Design the lid that closes the inside of the bend on an angled mains connector. It comes off for wiring. Measure from the middle of the mating face: x across, y rearward, z toward the cord.

The base is 27 mm wide at the seam, which runs at z -1.5, climbs at 45° from y 52 to 58 and goes on upright. Its rim has a rebate outward to x ±12.6, 1.4 deep, from y 36.2 to 50.3. Two 2.6 mm screws with 4.9 mm heads slope at 45° through (±9.7, 55, 1.5); sleeves on the base end 7.9 mm up their axes. A 10 mm cord leaves at y 58, z 20.

The head's shoulder ends at y 19.8, its neck tops out at z 7.4, and its side keys start at y 31 and rise to z 0.7, their backs sloping from y 34.5 at the seam to y 32.1 at the top. A release post, 3.6 wide, stands through the lid at y 19.8 to 22.9 and moves back 3.7. A collar slides over the front with its underside at z 9.5. Thick cords raise the heads of the cord clamp's screws, so that the lid must come down 0.8 mm forward of its place and slide back as it closes. Indoor, flame retardant, 200,000 a year.

Two things shape this lid: it must go on slightly forward, and a collar must slide over it.

Its front edge therefore stops at y 20.8, 1 mm behind the shoulder, which covers the 0.8 mm offset. The top is flat at z 9.3, under the collar. A slot, open at the front and running to y 26.7, lets the post make its whole stroke with at least 0.25 mm a side.

It is moulded in flame-retardant PA6 with 1.8 mm walls and drawn along the screws, so the 45° recesses need no slide. The screw heads sit in 5.8 mm recesses, on cups 1.4 mm thick that rest on the base's sleeves; the screws then clamp plastic on plastic and don't bend the wall.

A lip 0.7 mm thick and 1.2 mm deep drops into the rebate and keeps the long sides in line. Notches over the head's keys let the lid carry part of the cord's pull.

The part in FreeCAD (millimetres):

```python
"""Cover."""

import FreeCAD as App
import Part
from FreeCAD import Vector
from math import atan2, cos, radians, sin, tan

PLAY = 0.1
NOSE_L = 18
BODY_Y = 19.8
KEY_Y, KEY_END, KEY_H = 31, 34.5, 2.2  # keys across the seam carry the pull into both halves
BODY_W, BODY_TOP, BODY_R, LEAN = 27, 9.3, 3, 1.5
SEAM_Z, SEAM_Y, SEAM_CUT, SEAM_R = -1.5, 58, 6, 2.5
END_Z, END_R, COVER_SLOPE, CORD_D = 20, 2.8, 3, 10
COVER_CROWN, COVER_BEND = [(NOSE_L, BODY_TOP), (47.8, BODY_TOP), (49.3, 24)], 3
WALL = 1.8
LIP_T = 0.8
LIP_H = 1.2
LIP_Y = 36.5
LIP_END = 50
SCREW_X, SCREW_SEAT, RECESS_D = 9.7, 9.3, 6
CLEARANCE_D = 2.9
CUP_D = 8
CUP_T = 1.4
DIAGONAL = Vector(0, -1, 1).normalize()
POST_W, POST_END = 3.6, 22.9
STROKE = 3.6
ROD_STROKE = STROKE + PLAY  # the collar stops first, which spares the post
COVER_Y = BODY_Y + 1  # over a thick cord the cover comes down forward of its place, past the clamp screws' heads
SIDES = (-1, 1)


def both_sides(*corners):
    """The corners of a symmetric polygon from those of its right half."""
    return [*corners, *[(-u, v) for u, v in reversed(corners)]]


def outline(points, rounded=(), radius=0):
    """A closed wire through the points, with the corners of these indices rounded."""
    corners = []
    for i, p in enumerate(points):
        if i in rounded:
            back = (points[i - 1] - p).normalize()
            ahead = (points[(i + 1) % len(points)] - p).normalize()
            angle = back.getAngle(ahead) / 2
            reach = radius / tan(angle)
            middle = p + (back + ahead).normalize() * (radius / sin(angle) - radius)
            corners.append((p + back * reach, middle, p + ahead * reach))
        else:
            corners.append((p, None, p))

    edges = []
    for i, (start, middle, end) in enumerate(corners):
        if middle is not None:
            edges.append(Part.Arc(start, middle, end).toShape())
        edges.append(Part.LineSegment(end, corners[(i + 1) % len(corners)][0]).toShape())
    return Part.Wire(edges)


def across(side, x, width, rounded=(), radius=0):
    """A prism along X from the (y, z) corners of its side."""
    wire = outline([Vector(x, y, z) for y, z in side], rounded, radius)
    return Part.Face(wire).extrude(Vector(width, 0, 0))


def lip(depth):
    """The side of the cover's locating lip."""
    return [(LIP_Y, SEAM_Z), (LIP_END, SEAM_Z), (LIP_END, SEAM_Z - depth), (LIP_Y + 1.5 * depth, SEAM_Z - depth)]


def key(over=0):
    """The side of a key of the nose, or of its notch in shell and cover."""
    end, top = KEY_END + over, SEAM_Z + KEY_H + over
    return [(KEY_Y, SEAM_Z - KEY_H), (end, SEAM_Z - KEY_H), (end, SEAM_Z), (KEY_END - 1.1 * KEY_H, top), (KEY_Y, top)]


def elbow(wall=0):
    """The outer form of the cover, or the room within its wall; it runs on past the seam."""
    start, corner, finish = COVER_CROWN
    turn = atan2(finish[1] - corner[1], finish[0] - corner[0])
    reach = COVER_BEND * tan(turn / 2)
    bend_start = Vector(0, corner[0] - reach, corner[1])
    bend_middle = bend_start + Vector(0, sin(turn / 2), 1 - cos(turn / 2)) * COVER_BEND
    bend_end = Vector(0, corner[0] + reach * cos(turn), corner[1] + reach * sin(turn))
    path = Part.Wire(
        [
            Part.LineSegment(Vector(0, *start), bend_start).toShape(),
            Part.Arc(bend_start, bend_middle, bend_end).toShape(),
            Part.LineSegment(bend_end, Vector(0, *finish)).toShape(),
        ]
    )

    def half(z):
        return BODY_W / 2 - wall - (z - SEAM_Z) * tan(radians(LEAN))

    rim, top = BODY_TOP - 12.8, BODY_TOP - wall
    corners = both_sides((half(rim), rim), (half(top), top))
    section = outline([Vector(x, NOSE_L, z) for x, z in corners], (1, 2), BODY_R - wall)
    form = path.makePipeShell([section], True, False)

    end = Part.makeBox(100, 100, 20, Vector(-50, -50, 0))
    end.Placement = App.Placement(Vector(0, SEAM_Y, END_Z - wall), App.Rotation(Vector(1, 0, 0), COVER_SLOPE))
    form = form.cut(end)

    # the end's edges, but for the one beyond the seam
    end_face = max(form.Faces, key=lambda f: f.CenterOfMass.z)
    edges = sorted(end_face.Edges, key=lambda e: e.CenterOfMass.y)[:-1]
    return form.makeFillet(END_R - wall, edges)


def at_screws(height):
    """Points on the two screw axes, at this height above the diagonal."""
    middle = Vector(0, SEAM_Y - SEAM_CUT / 2, SEAM_Z + SEAM_CUT / 2) + DIAGONAL * height
    return [middle + Vector(s * SCREW_X, 0, 0) for s in SIDES]


# cups under the screw heads
cups = []
for p in at_screws(SCREW_SEAT - CUP_T):
    cup = Part.makeCone(CUP_D / 2, CUP_D / 2 + 6 * tan(radians(1)), 6, p, DIAGONAL)
    bottom = min(cup.Faces, key=lambda f: f.CenterOfMass.dot(DIAGONAL))
    cups.append(cup.makeChamfer(CUP_T - 0.2, bottom.Edges))
cover = elbow().cut(elbow(WALL).cut(cups))

# it runs under the collar, which holds its front to the shell and unclips for wiring
side = [
    (COVER_Y, 25),
    (COVER_Y, SEAM_Z),
    (SEAM_Y - SEAM_CUT, SEAM_Z),
    (SEAM_Y, SEAM_Z + SEAM_CUT),
    (SEAM_Y, 25),
]
# both corners of the seam's cut are rounded
cover = cover.common(across(side, -BODY_W, 2 * BODY_W, (2, 3), SEAM_R))
cover = cover.cut(across(key(2 * PLAY), -BODY_W, 2 * BODY_W))

# the way for the rod's post through the cover, under the collar's web
post_side = both_sides((POST_W / 2 + 0.4, BODY_Y), (POST_W / 2 + 0.25, POST_END + ROD_STROKE + PLAY))
post_slot = Part.Face(outline([Vector(x, y, BODY_TOP - WALL) for x, y in post_side])).extrude(Vector(0, 0, WALL))
cover = cover.cut(post_slot)

for s in SIDES:
    cover = cover.fuse(across(lip(LIP_H), s * (BODY_W / 2 - WALL + LIP_T), -s * (LIP_T - PLAY)))

cord = Part.makeCylinder(CORD_D / 2, 3 * WALL, Vector(0, SEAM_Y, END_Z - 1.5 * WALL))
recess_r = RECESS_D / 2 - PLAY
recesses = [
    Part.makeCone(recess_r, recess_r + 7 * tan(radians(2)), 7, p, DIAGONAL) for p in at_screws(SCREW_SEAT)
]
clearances = [Part.makeCylinder(CLEARANCE_D / 2, CUP_T, p, DIAGONAL) for p in at_screws(SCREW_SEAT - CUP_T)]
cover = cover.cut(cord).cut(recesses).cut(clearances)

result = cover.removeSplitter()
Part.show(result)
```
